At the end of a robot arm, this ring joins the last joint to the tool flange, holds a circuit board and lets the board's LEDs shine into a light ring. Depths are below the joint's face, angles from its dowel, anticlockwise seen from the joint.

- Joint: Ø98 face with a Ø76 spigot 3 long, 3 mm dowel, 17 M3 screws every 20° on Ø85, reaching 7.6 mm in.
- Tool flange: face at depth 20, Ø98 outside, Ø78 bore; six M3x20 screws on Ø84 at 30°, 90° and so on, reaching 6 mm into it; two 4 mm pins on Ø84 at 60° and 240°.
- Light ring: Ø93 bore, Ø98 outside, between depths 9 and 20, sealed against water at both edges.
- Board: Ø73, upper face at depth 12, three M2.5 screws on Ø67 at 30°, 150° and 270°; LEDs under its rim.
- Peak load: 105 Nm of tilt. Light visible all round.
- 400 a year.

Light has to pass between the screws, so the wall behind the light ring becomes six posts with windows between them. I turn the neck from 6061 tube and mill the windows with a Ø50 sweep, 4 mm high. The posts stand where the flange screws run and are 9.2 mm wide there, which leaves 2.7 mm on either side of each Ø3.4 hole. At 105 Nm the worst screw sees 2 × 105 / (6 × 0.042) = 830 N.

A groove 1.5 mm deep behind the light ring spreads the light round the posts. Above and below it lie O-rings of 1.2 mm cord, squeezed to 1.0. They don't seal the neck's own faces against the joint and the tool flange, so those go together with a non-setting sealant.

The board hangs under a 4 mm ledge, which its screws thread into. The flange screws are sunk 6 mm, so that their heads stay below the joint's face. One pin has a round hole and the other a slot 0.6 mm longer than wide, so a small error in their distance doesn't jam them.

The part in CadQuery (millimetres):

```python
"""Tool neck. z points up into the joint, and z = 0 lies 4 mm above the joint's face: depth 20 is z = -24. The joint's dowel is on +x."""

import cadquery as cq

SHELL_PLAY = 0.1  # off the diameter of the lip that centres the tool flange
LEAD = 0.5  # lead-in chamfer
EDGE = 0.3  # broken edge
PITCH = {2: 0.4, 2.5: 0.45, 3: 0.5, 4: 0.7, 5: 0.8, 6: 1, 8: 1.25, 10: 1.5, 12: 1.75}
CLEAR = {2: 2.4, 2.5: 2.9, 3: 3.4, 4: 4.5, 5: 5.5, 6: 6.6, 8: 9, 10: 11, 12: 13}
HEAD = {2: 3.8, 2.5: 4.5, 3: 5.5, 4: 7, 5: 8.5, 6: 10, 8: 13, 10: 16, 12: 18}  # ISO 4762
PIN = 4  # dowels that clock the tool flange
LIP = 2.5  # length of the lip that centres the tool flange

# the small joint's output flange seat
D = 98
COLLAR = 4
SPIGOT_D = 76
PORT_SCREWS = (3, 12, 18, 42.5)  # thread, length, places with the dowel's, radius
DOWEL = 3
LAND = 0.9

NECK, LIGHT = 13, 11
LIGHT_BORE, MIXING_DEPTH = 93, 1.5  # a groove behind the light ring spreads the light round the posts between the windows
WINDOWS, WINDOW_HEIGHT, WINDOW_D, WINDOW_R = 6, 4, 50, 57  # each window is a disc's cut, from this radius
GROOVE_W = 1.6
GROOVE_DEPTH = 0.9
GROOVE_IN = 1.9
LEDGE_D = 62
LEDGE_TOP = 12
LEDGE_BOTTOM = 16
NECK_BORE = 74
CUP_BORE = 78
TOOL_SCREWS = (3, 20, 6, 42)
TOOL_BOARD_SCREWS = (2.5, 5, 3, 33.5)
PIN_SLOT = 0.6  # the neck takes its second dowel in a slot this much longer than wide, along the line of the two


def level(z):
    return cq.Workplane("XY", origin=(0, 0, z))


def ring(bore, outside, z0, z1):
    return level(z0).circle(outside / 2).circle(bore / 2).extrude(z1 - z0)


GROOVES = (-NECK - GROOVE_IN, -NECK - LIGHT + GROOVE_IN)
COLLAR_R = LIGHT_BORE / 2 - 0.1
TOOL_HEAD = TOOL_SCREWS[1] - 2 * TOOL_SCREWS[0] - NECK - LIGHT
SILL = (LIGHT - WINDOW_HEIGHT) / 2

r = D / 2
spigot_r = (CUP_BORE - SHELL_PLAY) / 2
seat = -NECK - LIGHT
foot = seat - LIP
sill = seat + SILL

neck = (
    cq.Workplane("XZ")
    .polyline([
        (NECK_BORE / 2, foot),
        (spigot_r - EDGE, foot), (spigot_r, foot + EDGE),
        (spigot_r, seat),
        (COLLAR_R - EDGE, seat), (COLLAR_R, seat + EDGE),
        (COLLAR_R, -NECK),
        (r, -NECK),
        (r, -COLLAR - EDGE), (r - EDGE, -COLLAR),
        (SPIGOT_D / 2 + LEAD, -COLLAR), (SPIGOT_D / 2, -COLLAR - LEAD),
        (SPIGOT_D / 2, -LEDGE_TOP),
        (LEDGE_D / 2, -LEDGE_TOP),
        (LEDGE_D / 2, -LEDGE_BOTTOM),
        (NECK_BORE / 2, -LEDGE_BOTTOM),
    ])
    .close()
    .revolve(360, (0, 0, 0), (0, 1, 0))
)

for z in GROOVES:
    neck = neck.cut(ring(2 * (COLLAR_R - GROOVE_DEPTH), D, z - GROOVE_W / 2, z + GROOVE_W / 2))
neck = neck.cut(ring(2 * (COLLAR_R - MIXING_DEPTH), D, sill, sill + WINDOW_HEIGHT))
neck = neck.cut(level(sill).polarArray(WINDOW_R, 0, 360, WINDOWS).circle(WINDOW_D / 2).extrude(WINDOW_HEIGHT))

# the tool flange's dowels: a slot and, opposite, a hole
pin_angle = 360 / WINDOWS
neck = neck.cut(
    level(seat).transformed(rotate=(0, 0, pin_angle + 180)).center(TOOL_SCREWS[3], 0)
    .slot2D(PIN + PIN_SLOT, PIN).extrude(SILL)
)
neck = neck.cut(
    level(seat).transformed(rotate=(0, 0, pin_angle)).center(TOOL_SCREWS[3], 0)
    .circle(PIN / 2).extrude(SILL)
)

# threads and dowel hole of the face that takes the output flange
thread, length, count, port_r = PORT_SCREWS
pitch = PITCH[thread]
thread_depth = length - COLLAR - (LAND - pitch) + 2 * pitch
step = 360 / count
screws = (port_r, step, 360 - 2 * step, count - 1)
face = level(-COLLAR)
neck = (
    neck.copyWorkplane(face).polarArray(*screws).hole(thread, thread_depth)
    .copyWorkplane(face).polarArray(*screws).hole(thread - pitch, thread_depth + 2 * pitch)
    .copyWorkplane(face).pushPoints([(port_r, 0)]).hole(DOWEL, DOWEL + 1)
    .copyWorkplane(face).pushPoints([(port_r, 0)]).hole(DOWEL - 0.2, DOWEL + 2)
)

# the tool flange's screws lie open once the neck is off the last joint
thread, _, count, screw_r = TOOL_SCREWS
neck = (
    neck.copyWorkplane(face)
    .polarArray(screw_r, 180 / count, 360, count)
    .cboreHole(CLEAR[thread], HEAD[thread] + 0.5, -TOOL_HEAD - COLLAR, NECK + LIGHT - COLLAR)
)

# the tool board's screws, in the ledge
thread, _, count, screw_r = TOOL_BOARD_SCREWS
neck = (
    neck.copyWorkplane(level(-LEDGE_TOP))
    .polarArray(screw_r, 180 / WINDOWS, 360, count)
    .hole(thread, LEDGE_BOTTOM - LEDGE_TOP)
)

result = neck
```
